Three hydraulic pipes run sideways in front of a press brake's oil tank and need holding halfway. Distances are from the front edge and the upper face of the tank's top plate.

- Pipe 1: 16 mm, 118 mm in front and 60 mm down. Its clamp half is 16.5 mm high from the pipe's axis, with M6 screws 26 mm apart, one above the other.
- Pipe 2: 8 mm, 83 mm in front and 90 mm down.
- Pipe 3: 16 mm, 98 mm in front and 290 mm down.
- Pipes 2 and 3 have clamps on blocks that reach forward to the plane of pipe 1's clamp base.
- Each clamp takes 30 mm along its pipe and about 40 mm of height.
- The top plate has M8 threads 25 and 65 mm behind its edge.
- The pipes weigh about 3.5 kg together.
- Yearly need: 300.

The pipes hang in front of the tank and below its top, and the only threads are on top. An angle reaches both: a flange that lies on the tank and runs forward, and a leg that hangs down in front of the pipes. It is laser cut from 6 mm S235 and bent once. This steel also lets the two clamp blocks be welded on.

The leg's rear face is 134.5 mm in front of the tank's edge, exactly where pipe 1's clamp sits. It reaches 320 mm down, 30 mm past the lowest pipe.

The upper two clamps overlap in height, so they must stand side by side. I set them 17 mm either side of the middle, with 4 mm between them, and that makes the bracket 70 mm wide. Pipe 1's M6 threads are cut straight into the leg.

The pipes bend the flange at the tank's edge by about 35 N × 105 mm. Over 420 mm³ that is 9 MPa.

The part in OpenSCAD (millimetres):

```openscad
// Pipe bracket. y runs to the rear and z up: the tank's top plate has its front edge at y = 340 and its upper face at z = 2170.

$fn = 96;

SIDES = [-1, 1];  // below and above pipe 1's axis
CLEAR_M8 = 9;
HOUSING_TOP = 2170;
CAP_PIPE = [222, 2110];
ROD_PIPE = [242, 1880];
MAIN_CLAMP = [42, 16.5, 26];
PIPE_BRACKET_W = 70;
PIPE_BRACKET_T = 6;
PIPE_BRACKET_SCREW_Y = [365, 405];
PIPE_BRACKET_Y = CAP_PIPE[0] - MAIN_CLAMP[1];
PIPE_CLAMP_OFFSET = 17;
CLAMP_HOLE_D = 6;
eps = 0.1;

function arc(c, r, from, to, n = $fn / 4) =
    [for (i = [0 : n]) let (a = from + (to - from) * i / n) c + r * [cos(a), sin(a)]];

// The section of the bent sheet in (y, z), with an inside radius equal to its thickness.
module folded(t) {
    bottom = ROD_PIPE[1] - 30;
    back = PIPE_BRACKET_SCREW_Y[1] + 20;
    bend = [PIPE_BRACKET_Y + t, HOUSING_TOP - t];
    polygon(concat(
        [[PIPE_BRACKET_Y, bottom]],
        arc(bend, t, 180, 90),
        [[back, HOUSING_TOP], [back, HOUSING_TOP + t]],
        arc(bend, 2 * t, 90, 180),
        [[PIPE_BRACKET_Y - t, bottom]]
    ));
}

module bracket() {
    t = PIPE_BRACKET_T;
    difference() {
        rotate([90, 0, 90])
            linear_extrude(PIPE_BRACKET_W, center = true)
                folded(t);

        // Clearance holes for the M8 screws
        for (v = PIPE_BRACKET_SCREW_Y)
            translate([0, v, HOUSING_TOP - eps])
                cylinder(d = CLEAR_M8, h = t + 2 * eps);

        // Pipe clamp holes
        for (s = SIDES)
            translate([-PIPE_CLAMP_OFFSET, PIPE_BRACKET_Y + eps, CAP_PIPE[1] + s * MAIN_CLAMP[2] / 2])
                rotate([90, 0, 0])
                    cylinder(d = CLAMP_HOLE_D, h = t + 2 * eps);
    }
}

bracket();
```
